Plastic links snap onto ball studs around the tilting ring that controls a model helicopter's rotor blades. We need the stud: four per machine, 8,000 a year.

It screws into the aluminium ring. The ring's flat face is 12.5 mm from the rotor axis and has an M2 hole with 4 mm of full thread; there is no depth for more, because a bearing race lies behind it. The ball's centre must stand 17 mm from the rotor axis.

The link's socket is made for a 4.75 mm ball. It is 3 mm thick and 7.4 mm across, and it must tilt 20 degrees each way without touching the ring or the stud.

The link pulls and pushes across the stud with up to 32 N, reversing in every turn of the rotor. It works outdoors in damp and dust, and the stud must go in and out with the ring in place.

A smooth ball that must not rust in damp, eight thousand times a year, is bar-turning work. Stainless 303 cuts cleanly.

The ball is 4.75 mm, centred 4.5 mm above the ring's face. Under it a 1.5 mm radius leads into a 2.4 mm neck, which gives the tilting socket room. The neck's narrowest point lies 2.8 mm from the ball's centre, so 32 N bends it to 32 × 2.8 / 1.36 mm³ = 66 MPa.

A 3.8 mm flange seats on the ring. It turns the 32 × 4.5 = 144 N mm at the face into about 76 N of extra pull in the stud, or 43 MPa in the 1.5 mm relief under the flange, on top of the tightening.

The M2 stud is 3.4 mm long and stops short of the end of the thread. The reversing load could work it loose, and a lost stud leaves a blade without control, so it goes in with medium-strength thread locker, which a key can still break. The ball's top is cut flat 1.7 mm above its centre and holds a 1.5 mm hexagon socket, so a key drives it from outside.

CAD program (OpenSCAD, mm):

```openscad
// Short ball. Z = 0 is the ring's flat face, 12.5 mm from the rotor axis; +Z points away from that axis.

$fn = 96;
eps = 0.01;

BALL_D = 4.75;
BALL_STAND = 4.5;
BALL_NECK_D = 2.4;
BALL_FLANGE_D = 3.8;
BALL_TOP = 1.7;
SHORT_STUD = 3.4;
BALL_KEY = 1.5;
BALL_KEY_DEPTH = 1.6;
BALL_COVE = 1.5;
BALL_RELIEF = [1.5, 1];  // diameter, length

// A blind hole that ends in the point of a 118 degree drill.
module drilled(top, d, depth) {
    translate([0, 0, top])
        rotate([0, 0, 180 / $fn])
            rotate_extrude()
                polygon([[0, -depth - drill_point(d)], [d / 2, -depth], [d / 2, eps], [0, eps]]);
}

function drill_point(d) = d / 2 / tan(59);

// [r, z] of the cove that leads from a ball to a neck of diameter d.
function cove_centre(d, side) =
    let (r = d / 2 + BALL_COVE)
    [r, BALL_STAND + side * sqrt(pow(BALL_D / 2 + BALL_COVE, 2) - r * r)];

module hex_socket(top, key, depth) {
    translate([0, 0, top - depth])
        cylinder(r = key / sqrt(3), h = depth + eps, $fn = 6);
}

// Points between the ends of the shorter arc about centre c.
function arc(c, start, end) =
    let (
        r = norm(start - c),
        a = atan2(start[1] - c[1], start[0] - c[0]),
        b = atan2(end[1] - c[1], end[0] - c[0]),
        sweep = (b - a + 540) % 360 - 180,
        n = ceil(abs(sweep) / 360 * $fn)
    )
    [for (k = [1 : n - 1]) c + r * [cos(a + sweep * k / n), sin(a + sweep * k / n)]];

stud = SHORT_STUD;
flange = BALL_FLANGE_D / 2;
r = BALL_D / 2;
top = BALL_STAND + BALL_TOP;
relief_d = BALL_RELIEF[0];
relief_l = BALL_RELIEF[1];

centre = [0, BALL_STAND];
neck = cove_centre(BALL_NECK_D, -1);
under = centre + (neck - centre) * r / (r + BALL_COVE);
rim = [flange, neck[1] - sqrt(pow(BALL_COVE, 2) - pow(neck[0] - flange, 2))];
crown = [sqrt(r * r - BALL_TOP * BALL_TOP), top];

difference() {
    rotate_extrude()
        polygon(concat(
            [
                [0, -stud], [0.75, -stud], [1, 0.25 - stud], [1, -relief_l],
                [relief_d / 2, -relief_l], [relief_d / 2, 0], [flange, 0], rim
            ],
            arc(neck, rim, under),
            [under],
            arc(centre, under, crown),
            [crown, [0, top]]
        ));
    hex_socket(top, BALL_KEY, BALL_KEY_DEPTH);
    drilled(top, BALL_KEY, BALL_KEY_DEPTH + 0.4);
}
```
